- One of two rails on which a battery tray rolls sideways out of a cart. Sixty a year.
- Datum: the cart's floor, the rail's front end and its inner face.
- It stands on the floor, in a welded frame. A hold-down strip lies along its top, with its underside 70 up.
- Five KR 35 track rollers stand on the inner face, their tops 48 up. Studs: 16 mm, plain for 15.5, then M16 x 1.5 to 32.5; nuts 8 thick.
- The tray's runner, 10 thick, rolls on them and needs guiding sideways.
- The tray is 1,158 long and weighs 13.1 kN with its cells, shared by two rails. Its centre is 579 behind the front end when home, and it is drawn 500.
- A bulkhead stands 42 behind the inner face.

Drawn out, the tray has its centre only 79 mm behind the rail's front. The first roller must stand ahead of that, or the tray tips: I put it at 25, and the others every 275. If the first and third rollers alone carry, the first takes 6.55 kN x (575 − 79) / 550 = 5.9 kN.

The rail is S235 flat bar, 70 x 20, sawn to 1,170. It rests on the floor along its whole length, so it hardly bends. Twenty millimetres holds the whole plain part of the stud and leaves 12.5 for the 8 mm nut. The stud ends 9.5 short of the bulkhead.

The five holes lie 30.5 above the floor and are reamed to 16, so that the rollers stand in one line. The bar rises 22 above their tops; this edge guides the runner and leaves 12 over it for lifting.

CAD program (CadQuery, mm):

```python
"""Battery rail. Carries five KR 35 rollers in reamed holes, each with its nut behind, and guides the tray's runner sideways.

x runs along the rail from the cart's middle, with the front end at -835; y is the height above the ground, with the cart's floor at 58;
z is the thickness, and either face may be the inner one."""

import cadquery as cq

CLEARANCE = 50
FLOOR_T = 8
FLOOR_TOP = CLEARANCE + FLOOR_T
RAIL = (20, 70)
RAIL_FRONT = -835
RAIL_L = 1170
RAIL_TOP = FLOOR_TOP + RAIL[1]
RUNNER = (70, 10)
TRAY_LIFT = 12
ROLLER = (35, 18)
ROLLER_THREAD = (16, 1.5)
ROLLER_X, ROLLER_Z = [RAIL_FRONT + 25 + 275 * k for k in range(5)], RAIL_TOP - TRAY_LIFT - RUNNER[1] - ROLLER[0] / 2

RAIL_HOLES = [(x, ROLLER_Z) for x in ROLLER_X]

result = (
    cq.Workplane("XY")
    .moveTo(RAIL_FRONT, FLOOR_TOP)
    .rect(RAIL_L, RAIL[1], centered=False)
    .extrude(RAIL[0])
    .pushPoints(RAIL_HOLES)
    .circle(ROLLER_THREAD[0] / 2)
    .cutBlind(RAIL[0])
)
```
